On top of a robotic mower a small housing stands over an upright duct in the body's cover. The neck closes the joint between them against hose water and is the part people see there.

Heights are from the cover's roof. The duct is a rounded rectangle, 122 × 92 mm outside with 20 mm corners, 31 mm high, with a 2.8 mm wall at its foot and 0.6° of draft on both faces. Outside, a 0.8 mm radius joins its foot to the roof. The housing has a rib 2 mm wide that follows the duct's top edge and comes down to 33.4 mm once the housing is screwed on. The housing's outer wall starts 30 mm up; above that height, stay within 8 mm of the duct's outside.

Nothing loads it except that rib and water jets. It must also cope with sun, -20 °C in store, and small errors in height between the two mouldings. One per mower, 1,500 a year.

The joint has to take up moulding errors, so the neck is soft: EPDM, which stands sun and frost.

It is a sleeve with a lip. The sleeve's inside is 0.6 mm smaller than the duct's foot on every side, so it grips when stretched on and needs no glue. A square lower inside edge would land on the 0.8 mm radius at the duct's foot, and the sleeve would bulge there or stand up to 0.8 mm off the roof, so that edge has a 1 mm chamfer all round. The lip lies on the duct's top edge and is 3 mm thick, reaching 34 mm above the roof. The housing's rib stops at 33.4 and so squeezes it by 0.6 mm, or 20%, which makes the seal.

Outside, six rounded ribs, 3 mm high at 5 mm pitch, run round the sleeve. The wall is 2.6 mm between them and 4.6 mm at them, so the neck keeps its shape but still stretches. The overall outline is 130 × 100 mm, 4 mm outside the duct.

The ribs are undercut along the sleeve, so it is pressed in a split mould, with a core drawn from the open lower end.

CAD program (build123d, mm):

```python
"""Neck. z is up from the floor under the mower: the cover's roof is at z = 272 (HUMP_Z), and the duct's middle at x = 178, y = 0."""

from math import atan2, copysign, cos, radians, tan
from build123d import *

STRETCH = 0.3


def box(x0, x1, y0, y1, r=0):
    return [(x0, y0, r), (x1, y0, r), (x1, y1, r), (x0, y1, r)]


HUMP_Z = 272
NECK_PLAN, NECK_RIBS, NECK_PITCH, NECK_TOP = box(113, 243, -50, 50, 24), 6, 5, 306
NECK_WALL = 4
NECK_LIP = 3


def outline(corners, inset=0, z=0, plane=Plane.XY):
    """A closed wire through corners (x, y, radius), moved inward by inset."""
    points = [Vector(c[0], c[1], z) for c in corners]
    sense = copysign(1, sum(a.X * b.Y - a.Y * b.X for a, b in zip(points, points[1:] + points[:1])))
    bends = []
    for k, corner in enumerate(corners):
        come, go = (points[k] - points[k - 1]).normalized(), (points[(k + 1) % len(points)] - points[k]).normalized()
        turn = atan2(come.cross(go).Z, come.dot(go)) * sense
        tip = points[k] + Vector(-come.Y - go.Y, come.X + go.X) * (sense * inset / (1 + come.dot(go)))
        r = max(corner[2] - copysign(1, turn) * inset, 0.3) if len(corner) > 2 and corner[2] else 0
        run = r * tan(abs(turn) / 2)
        bends.append([tip - come * run, tip + (go - come).normalized() * (r / cos(turn / 2) - r), tip + go * run] if r else [tip])
    edges = []
    for bend, following in zip(bends, bends[1:] + bends[:1]):
        edges += [Edge.make_three_point_arc(*bend)] if len(bend) == 3 else []
        edges.append(Edge.make_line(bend[-1], following[0]))
    return plane.from_local_coords(Wire(edges))


def prism(corners, z0, z1, inset=0, draft=0, plane=Plane.XY):
    """An outline drawn from z0 to z1, narrowing on its way by the draft."""
    start = outline(corners, inset, z0, plane)
    if not draft:
        return Solid.extrude(Face(start), plane.z_dir * (z1 - z0))
    end = outline(corners, inset + abs(z1 - z0) * tan(radians(draft)), z1, plane)
    if len(start.edges()) > len(corners):
        return Solid.make_loft([start, end], ruled=True)
    walls = [Face(Wire.make_polygon([a @ 0, a @ 1, b @ 1, b @ 0])) for a, b in zip(start.edges(), end.edges())]
    return Solid(Shell([Face(start), *walls, Face(end)]))


with BuildPart() as neck:
    add(prism(NECK_PLAN, HUMP_Z, NECK_TOP, NECK_WALL - 2))
    ribs = [prism(NECK_PLAN, z, z + 3) for z in (HUMP_Z + 0.5 + k * NECK_PITCH for k in range(NECK_RIBS))]
    add([rib.fillet(1.2, [e for e in rib.edges() if e.bounding_box().size.Z < 1]) for rib in ribs])
    add([prism(NECK_PLAN, HUMP_Z - 1, NECK_TOP - NECK_LIP, NECK_WALL + 2 * STRETCH), prism(NECK_PLAN, HUMP_Z, NECK_TOP + 1, 2 * NECK_WALL)], mode=Mode.SUBTRACT)
    chamfer(neck.faces().sort_by(Axis.Z)[0].inner_wires()[0].edges(), 1)  # clears the 0.8 radius at the duct's foot

result = neck.part
```
